At the end of a compass's folding sight arm, this small leaf gives the eye a hole to look through and a point to aim over. Measured from its hinge pin, 1.2 mm across and in the middle of the arm's thickness, the arm is 10 mm wide and 2.5 thick and ends 1.25 mm beyond the pin in a fork; the slot is 3.96 mm wide and 3.7 deep behind the pin, with 0.75 mm inside corners, and one edge of the fork's end is rounded so that the leaf can fold that way. It must stand straight or square to the arm and stay there by friction, take 10 N at its free end, and reach no more than 20 mm from the pin so that it packs inside the case; outdoor use, 1,500 a year.

Cut from 2.5 mm C260 sheet, the leaf lies flush with the arm, and only the pin hole and the peep hole need drilling.

Its tongue is 4 mm wide beside the pin, 0.04 more than the slot, so the fork grips it and holds the angle. Behind that it narrows to 3.7 mm and rubs only where the fork is springy. The tail ends 3.2 mm behind the pin, 0.5 short of the slot's floor, with corners rounded to match.

Shoulders 1.35 mm ahead of the pin widen to the arm's 10 mm. They meet the fork's end about 5 degrees past straight one way and 94 degrees over the other way.

The peep hole is 2.6 mm across, 9.6 mm out, countersunk to 4.2 so that the eye looks through a shorter bore. Two scallops of 5 mm radius leave a point 0.5 mm wide at 15.4 mm. With 10 N there the pin carries about 135 N, or 60 MPa in double shear.

The part in FreeCAD (millimetres):

```python
"""Sight tip."""

import math

import FreeCAD as App
import Part
from FreeCAD import Vector

FORK_CORNER_R = 0.75
TIP_PIN_D = 1.2
PIN_PLAY = 0.03
SIGHT_T = 2.5
TIP_W = 10
TONGUE_W = 4
TONGUE_L = 3.2
SHOULDER_L = 1.35
TONGUE_TAIL_W = 3.7  # the tongue rubs only round its pin, where the fork is springy
PEEP_D, PEEP_L, PEEP_SINK, HORN_L, POINT_L, POINT_W, SCALLOP_R = 2.6, 9.6, 4.2, 11.8, 15.4, 0.5, 5


def mirrored(p):
    return Vector(-p.x, p.y, p.z)


z = -SIGHT_T / 2
horn = Vector(TIP_W / 2, HORN_L, z)
point = Vector(POINT_W / 2, POINT_L, z)
right = [
    Vector(TONGUE_TAIL_W / 2, -TONGUE_L, z),
    Vector(TONGUE_TAIL_W / 2, -SHOULDER_L, z),
    Vector(TONGUE_W / 2, -SHOULDER_L, z),
    Vector(TONGUE_W / 2, SHOULDER_L, z),
    Vector(TIP_W / 2, SHOULDER_L, z),
    horn,
]
left = [mirrored(p) for p in reversed(right)]

# the scallops curve in towards the middle of the leaf
chord = point - horn
sagitta = SCALLOP_R - math.sqrt(SCALLOP_R**2 - (chord.Length / 2) ** 2)
scallop_mid = (horn + point) * 0.5 + Vector(-chord.y, chord.x, 0) * (sagitta / chord.Length)

outline = Part.Wire(
    Part.makePolygon(left + right).Edges
    + [
        Part.Arc(horn, scallop_mid, point).toShape(),
        Part.LineSegment(point, mirrored(point)).toShape(),
        Part.Arc(mirrored(point), mirrored(scallop_mid), mirrored(horn)).toShape(),
    ]
)
leaf = Part.Face(outline).extrude(Vector(0, 0, SIGHT_T))

tail_corners = [
    e
    for e in leaf.Edges
    if all(abs(v.Y + TONGUE_L) < 1e-4 for v in e.Vertexes)
    and abs(e.Vertexes[0].Z - e.Vertexes[-1].Z) > 1e-4
]
leaf = leaf.makeFillet(FORK_CORNER_R, tail_corners)

peep = Part.makeCylinder(PEEP_D / 2, SIGHT_T + 2, Vector(0, PEEP_L, z - 1))
sink = Part.makeCone(PEEP_SINK / 2, 0, PEEP_SINK / 2, Vector(0, PEEP_L, z))  # 90 degrees

pin = Part.makeCylinder((TIP_PIN_D + PIN_PLAY) / 2, 2 * TIP_W, Vector(-TIP_W, 0, 0), Vector(1, 0, 0))

result = leaf.cut(peep).cut(sink).cut(pin)
Part.show(result)
```
